This is the floor of a small radio box on the back of a facade robot. The box also carries the emergency stop button.

Datum: the top face of the bracket arm, on the box's centre lines; y points toward the glass.
- Arm: 84 mm wide, with clearance holes for 3.5 mm screws at x ±30, y −12. It ends at y −29 and has two openings: x ±20, y −17 to 19, and x ±31, y 30 to 56. The cable passes through the second.
- Cover: 190 × 100 mm outside with 2 mm walls and 14 mm corners. Its lower rim is 12.2 mm above the datum, and its four screw bosses are at x ±78, y ±39, starting 3 mm above the rim.
- Radio modem: M3 threads at x −77 and −27, y 12. It stands on the floor.
- A 4 mm cable leaves downward at x 25, y 35 through a grommet for a 12 mm hole in a 2 mm wall.
- A hand may strike the button at the centre, and the blow comes down through two ribs in the cover, which stand on the floor at x −10 to 14, y ±16 to ±19.
- The radio must not be screened. Rain. 40 a year.

The floor must let the radio through, so metal is out. At 40 a year a mould is out too, so I print it in PA12 powder and paint it.

It is a 3 mm plate of 185.4 × 95.4 mm, which leaves 0.3 mm all round inside the cover. Its underside lies level with the cover's rim, so the bosses seat on its top.

Two feet, 14 × 28 mm and 12.2 mm high, are printed on below. They bridge the gap to the arm and keep it open, which the heads of the modem's screws need, since one of them lies above the arm. Each foot has a pilot hole 11 mm deep for a tapping screw from under the arm. They stand near the centre, close to where a blow on the button comes down.

The grommet grips a 2 mm wall, so the 3 mm floor is counterbored round the cable hole by 1 mm.

CAD program (FreeCAD, mm):

```python
"""Radio base. z = 0 is the plate's underside, 12.24 above the arm's top face; x and y are the brief's."""

import FreeCAD as App
import Part
from FreeCAD import Vector

PLATE = 4.76
WALL = 2  # printed and formed covers
CLEAR = {3: 3.4, 3.5: 3.9, 4: 4.5, 4.2: 4.6, 5: 5.5, 6: 6.6, 8: 9, 12: 13}
PILOT = {3.5: 2.8, 4.2: 3.3}  # for tapping screws
GROMMET_HOLE = 12
RADIO = (190, 100, 30)
RADIO_R = 14
RADIO_U = 45
RADIO_FLOOR = 3
RADIO_ARM_U = 28
RADIO_FEET, RADIO_PORT = [(-30, -12), (30, -12)], (25, 35)
RADIO_SCREWS = [(x, y) for x in (-78, 78) for y in (-39, 39)]
MODEM_HOLES = [(-77, 12), (-27, 12)]


def brick(x0, x1, y0, y1, z0, z1):
    return Part.makeBox(x1 - x0, y1 - y0, z1 - z0, Vector(x0, y0, z0))


def holes(points, d, z0=-80, z1=80):
    return [Part.makeCylinder(d / 2, z1 - z0, Vector(x, y, z0)) for x, y in points]


foot = RADIO_ARM_U + PLATE - RADIO_U

length = RADIO[0] - 2 * WALL - 0.6
width = RADIO[1] - 2 * WALL - 0.6
base = brick(-length / 2, length / 2, -width / 2, width / 2, 0, RADIO_FLOOR)
corners = [e for e in base.Edges if abs(e.CenterOfMass.z - RADIO_FLOOR / 2) < 1e-6]
base = base.makeFillet(RADIO_R - WALL, corners)

feet = [brick(x - 7, x + 7, y - 14, y + 14, foot, 0) for x, y in RADIO_FEET]
base = base.fuse(feet).removeSplitter()

for tool in (
    holes(RADIO_FEET, PILOT[3.5], foot, foot + 11)
    + holes(RADIO_SCREWS, CLEAR[3.5])
    + holes(MODEM_HOLES, CLEAR[3])
    + holes([RADIO_PORT], GROMMET_HOLE)
    + holes([RADIO_PORT], GROMMET_HOLE + 6, WALL, RADIO_FLOOR)
):
    base = base.cut(tool)

result = base
Part.show(result)
```
